The receiver of a small radio-controlled aircraft needs a 2.4 GHz aerial, one per craft and 40,000 a year. It is soldered to a pad on top of a level circuit board with a full ground layer. Take the pad as the origin, with x toward the tail and z up.

The board ends at x = 8.5. A plug 5.7 mm high stands at (5, -7), and a screw head 1.2 mm high at (5, 3.5). Above the board 15 mm is free under a plastic canopy, and behind the pad 40 mm is free. Nothing else supports the aerial, and it must keep its shape through hard landings. It has to be insulated, because loose wires pass nearby.

A quarter wave at 2.44 GHz is 31 mm in free air, and insulation shortens it slightly. That is longer than the 15 mm of height, so the wire has to turn.

It rises 7 mm from the pad, bends at a radius of 3 mm, and runs level to x = 24. Along its middle that is 4 + 4.7 + 21 = 29.7 mm. The level part ends 15.5 mm beyond the board's edge, so more than half of the aerial's length is clear of the ground layer, which would otherwise weaken it. It also passes well above the screw head.

Copper wire in PVC, 0.8 mm over the insulation, is light and holds its bend without a clip. It is cut, stripped at its foot and bent once before soldering. The lowest 1 mm is bared to the solid 0.5 mm core, as insulation right down to the pad would leave no copper for the solder. This foot is part of the 29.7 mm. Range and tuning still have to be measured under the canopy.

CAD program (OpenSCAD, mm):

```openscad
// Aerial.

$fn = 96;

AERIAL_D = 0.8;  // a quarter wave at 2.4 GHz
AERIAL_RISE = 7;
AERIAL_RUN = 24;
CORE_D = 0.5;  // the copper, stripped at the foot for the solder
BARE_L = 1;
BEND_R = 3;
eps = 0.01;

module aerial() {
    // the insulation stripped from the foot
    cylinder(d = CORE_D, h = BARE_L + eps);

    // the rise
    translate([0, 0, BARE_L])
        cylinder(d = AERIAL_D, h = AERIAL_RISE - BEND_R - BARE_L + eps);

    // the bend
    translate([BEND_R, 0, AERIAL_RISE - BEND_R])
        rotate([90, 0, 0])
            rotate([0, 0, 90])
                rotate_extrude(angle = 90)
                    translate([BEND_R, 0])
                        circle(d = AERIAL_D);

    // the run
    translate([BEND_R - eps, 0, AERIAL_RISE])
        rotate([0, 90, 0])
            cylinder(d = AERIAL_D, h = AERIAL_RUN - BEND_R + eps);
}

aerial();
```
